Each rotor of a 167 g quadcopter has two separate blades that fold for carrying. This is the blade for the rotors that turn anticlockwise, seen from above.

- It swings freely on a 2.4 mm shoulder, 5 mm from the shaft, between the motor's flat top and a screw head 1.46 mm above it.
- The motor's top is 18 mm across; the blade must clear it at any angle of swing it needs.
- Neighbouring shafts stand 130 mm apart, and the discs must not overlap, seen from above.
- Lift: 0.205 N per blade in hover at about 6,600 rpm, and twice that at full throttle on a full cell.
- Highest speed: 11,800 rpm.
- It will strike furniture and must bend before it breaks.
- 800,000 a year.

Strikes decide the material: PA6 gives way and springs back where a stiffer plastic would snap. The twisted shape calls for injection moulding, gated at the hub.

The tip lies 57 mm from the pivot, so the disc is 124 mm across and leaves 6 mm to its neighbour. The chord is widest, 15.5 mm (14.6 mm seen from above), at 23 mm out. There the blade is pitched about 20°, and it flattens to about 12° near the tip, where the air meets it faster. It stays nearly flat over the motor's top and dips only beyond the rim.

The hub is 6.4 mm across and 1.3 mm thick, with a 2.6 mm hole. That leaves 0.08 mm above and below and 0.2 mm on the shoulder, so spin alone can straighten the blade. At 11,800 rpm about 0.55 g at 34 mm pulls with 29 N. Across the hole's 4.9 mm² that is 6 MPa, little for nylon.

The part in CadQuery (millimetres):

```python
"""Blade A."""

import cadquery as cq

BLADE_HUB_D = 6.4
BLADE_T = 1.3
SHOULDER_D = 2.4
BLADE_ROWS = [(1.8, 2.4, -2.4, 0.65, 0, 0, 1.1), (6, 2.7, -2.9, 0.65, 0, 0, 1.1), (10, 3.6, -4.2, 0.8, 0.15, 0.05, 1.1),
              (16, 5.4, -7.2, 1.4, 3.6, 0.5, 1), (23, 6.2, -8.4, 1.4, 5.2, 0.7, 0.9), (33, 5.9, -8.1, 1.3, 4.6, 0.65, 0.85),
              (44, 4.8, -6.7, 1.2, 3.1, 0.45, 0.8), (52, 3.3, -5.3, 1.1, 1.9, 0.3, 0.8), (57, 0.2, -3.8, 0.9, 0.8, 0.1, 0.8)]


def blend(rows, x):
    """The row at x, on curves that pass through the given rows and never overshoot them."""
    k = max(0, min(len(rows) - 2, sum(r[0] <= x for r in rows) - 1))
    rate = lambda i, j: (rows[i + 1][j] - rows[i][j]) / (rows[i + 1][0] - rows[i][0])

    def slope(i, j):
        p, q = rate(max(i - 1, 0), j), rate(min(i, len(rows) - 2), j)
        return 2 * p * q / (p + q) if p * q > 0 else 0

    h = rows[k + 1][0] - rows[k][0]
    t = (x - rows[k][0]) / h
    return [(1 + 2 * t) * (1 - t) ** 2 * rows[k][j] + t * (1 - t) ** 2 * h * slope(k, j) + t * t * (3 - 2 * t) * rows[k + 1][j]
            + t * t * (t - 1) * h * slope(k + 1, j) for j in range(len(rows[0]))]


def blade_edges(row):
    """Leading edge, crown and trailing edge of the mean line."""
    x, lead, trail, z, drop, camber, _ = row
    return cq.Vector(x, lead, z), cq.Vector(x, (lead + trail) / 2, z - drop / 2 + camber), cq.Vector(x, trail, z - drop)


def blade_rows(count=16):
    x0, x1 = BLADE_ROWS[0][0], BLADE_ROWS[-1][0]
    return [blend(BLADE_ROWS, x0 + (x1 - x0) * k / count) for k in range(count + 1)]


def make_blade_a():
    """Turns anticlockwise seen from above; about its pivot, x along the span."""
    sections = []
    for row in blade_rows():
        lead, crown, trail = blade_edges(row)
        land, belly = cq.Vector(0, 0, row[6] / 2 - 0.12), cq.Vector(0, 0, row[6] / 2)
        middle = (lead + trail) * 0.5
        sections.append(cq.Wire.assembleEdges([
            cq.Edge.makeBezier([lead + land, (crown + belly) * 2 - middle - land, trail + land]),
            cq.Edge.makeLine(trail + land, trail - land),
            cq.Edge.makeBezier([trail - land, (crown - belly) * 2 - middle + land, lead - land]),
            cq.Edge.makeLine(lead - land, lead + land),
        ]))
    return (
        cq.Workplane("XY")
        .circle(BLADE_HUB_D / 2)
        .circle((SHOULDER_D + 0.2) / 2)
        .extrude(BLADE_T)
        .union(cq.Workplane(obj=cq.Solid.makeLoft(sections)))
    )


result = make_blade_a()
```
